- Seat for one end of a removable bridge that crosses the open top of a drum and carries its drive.
- Datum: the drum axis, with distances along the bridge's centreline, and the drum's top edge.
- Below: the drum wall begins 525 mm out. Outside it lies a ring tube to 535.8 mm, whose top edges are rounded to 2 mm. The pad is fixed to this ring.
- Above: the bridge's 3 mm end plate, whose top must be 5 mm above the drum's edge, flush with the lids.
- An M8 bolt stands up through the pad 515 mm out, with its 13 mm hexagon head welded underneath, inside the drum.
- Lids begin 57 mm to each side of the centreline.
- Load: about 150 N of weight, and up to 250 N sideways.
- Splashed with honey and water.
- 600 a year.

The heights settle the thickness: 5 mm less the bridge's 3 mm leaves 2 mm. I cut the pad by laser from 2 mm stainless 304 sheet, the same metal as the ring.

The bolt has to stand inside the wall, so the pad reaches inward to 503 mm. That leaves 7.5 mm of metal between the 9 mm hole and the inner edge, and the bolt's head clears the wall by about 2.5 mm.

The outer edge is an arc of 531.8 mm radius. It ends 2 mm short of where the ring's top starts to round off, so a fillet weld has a flat ledge to lie on.

A width of 100 mm spreads the bridge's load along the ring and keeps 7 mm from each lid. The two inner corners are rounded to 5 mm because hands pass there, and tumbling breaks the cut edges.

CAD program (CadQuery, mm):

```python
"""Bridge pad."""

import math

import cadquery as cq

CLEAR = {3: 3.4, 4: 4.5, 6: 6.6, 8: 9, 10: 11}  # clearance holes
PLATE_T = 3
DRUM_R = 525
WALL_T = 0.8
OUT_R = DRUM_R + WALL_T
RIM_W = 10
TUBE_CORNER = 2
RIM_R = OUT_R + RIM_W
LID_T = 5
BRIDGE_STUD_X = 515
PAD_T, PAD_X, PAD_W = LID_T - PLATE_T, 503, 100

pad_r = RIM_R - TUBE_CORNER - PAD_T
corner_x = math.sqrt(pad_r**2 - (PAD_W / 2) ** 2)

result = (
    cq.Workplane("XY")
    .moveTo(PAD_X, -PAD_W / 2)
    .lineTo(corner_x, -PAD_W / 2)
    .threePointArc((pad_r, 0), (corner_x, PAD_W / 2))
    .lineTo(PAD_X, PAD_W / 2)
    .close()
    .extrude(PAD_T)
    .edges("|Z and <X")
    .fillet(5)
    .faces(">Z")
    .workplane(origin=(BRIDGE_STUD_X, 0, 0))
    .hole(CLEAR[8])
)
```
